- Insulates a live copper stud from an earthed bracket: 1.1 kV peak at 13.56 MHz, 22 A in the stud.
- Datum: the bracket's front face, on the stud's axis (mm).
- Bracket: 2 thick, hole 35.3. On its rear face stand three M3 standoffs, 4.2 outside and 6 high, on a 47 circle at 60, 180 and 300°.
- In front, an earthed tube of 36 bore seats on the bracket.
- Stud: hexagon 19 across flats, corners turned to 20.5, 21 long, its rear shoulder 6 behind the datum. Behind it a shank, 12 in diameter and 12 long. A strap is screwed hard against the shank's end.
- An M6 rod is tightened into the hexagon's front at up to 3 N·m; the bush must hold that torque.
- Warm air, yearly retightening. 200 a year.

PTFE has low loss at 13.56 MHz and stands the heat of the stud, but it creeps under a clamped screw. So nothing clamps it. The flange, 55 mm across and 6 mm thick, is as thick as the standoffs are high. Its 4.5 mm holes pass over them and the screws bear on metal. The nose is 11.8 mm long against the 12 mm shank, so the strap tightens on copper.

The front is 35 mm in diameter, to enter the tube, and reaches 20 mm past the bracket. The hexagon's pocket, 19.1 mm across flats and 26 mm deep, leaves at least 7 mm of PTFE round the stud and recesses it by 5 mm. Torque loads the flats by about 3,000 / (6 x 2.6) = 192 N each, or 2.4 MPa on average.

The bush is turned from rod and bored 12.2 mm. The pocket is then milled, with 3.5 mm corner radii for the cutter, and the flange is drilled in a jig.

The model, in FreeCAD:

```python
"""Output bush. Z = 0 is the pocket's floor, 6 mm behind the bracket's front face; +Z points to the front."""

import FreeCAD as App
import Part
from FreeCAD import Vector
from math import cos, radians, sin

SHEET = 2
M4_CLEAR = 4.5
STRAP_Y = 168
BUSH, BUSH_Y, BUSH_LONG = 35, 150, 20
BUSH_FLANGE, BUSH_THICK, BUSH_CIRCLE, BUSH_NOSE, BUSH_PLAY = 55, 6, 47, 24, 0.2
STUD_FLATS = 19
STUD_SHANK = 12
STUD_LONG = 12
STUD_Y, POCKET_FLATS, POCKET_RADIUS = STRAP_Y - STUD_LONG, STUD_FLATS + 0.1, 3.5
POCKET, BUSH_SEAT = STUD_Y - BUSH_Y + BUSH_LONG, STUD_Y - BUSH_Y - SHEET


def polar(radius, angle, centre=(0, 0)):
    return centre[0] + radius * cos(radians(angle)), centre[1] + radius * sin(radians(angle))


BUSH_HOLES = [polar(BUSH_CIRCLE / 2, a) for a in (60, 180, 300)]

nose_long = STUD_LONG - BUSH_PLAY
flange_z = BUSH_SEAT - BUSH_THICK

body = Part.makeCylinder(BUSH / 2, POCKET - BUSH_SEAT, Vector(0, 0, BUSH_SEAT))
flange = Part.makeCylinder(BUSH_FLANGE / 2, BUSH_THICK, Vector(0, 0, flange_z))
nose = Part.makeCylinder(BUSH_NOSE / 2, nose_long, Vector(0, 0, -nose_long))
bush = body.multiFuse([flange, nose]).removeSplitter()

bore = Part.makeCylinder((STUD_SHANK + BUSH_PLAY) / 2, nose_long + POCKET + 2, Vector(0, 0, -nose_long - 1))

# Hexagonal pocket with rounded corners
corner = POCKET_FLATS / 2 / cos(radians(30))
points = [Vector(*polar(corner, 60 * i), 0) for i in range(6)]
pocket = Part.Face(Part.makePolygon(points + points[:1])).extrude(Vector(0, 0, POCKET))
uprights = [e for e in pocket.Edges if abs(e.CenterOfMass.z - POCKET / 2) < 0.001]
pocket = pocket.makeFillet(POCKET_RADIUS, uprights)

holes = [Part.makeCylinder(M4_CLEAR / 2, BUSH_THICK + 2, Vector(x, y, flange_z - 1)) for x, y in BUSH_HOLES]

result = bush.cut(bore).cut(pocket).cut(holes).removeSplitter()
Part.show(result)
```
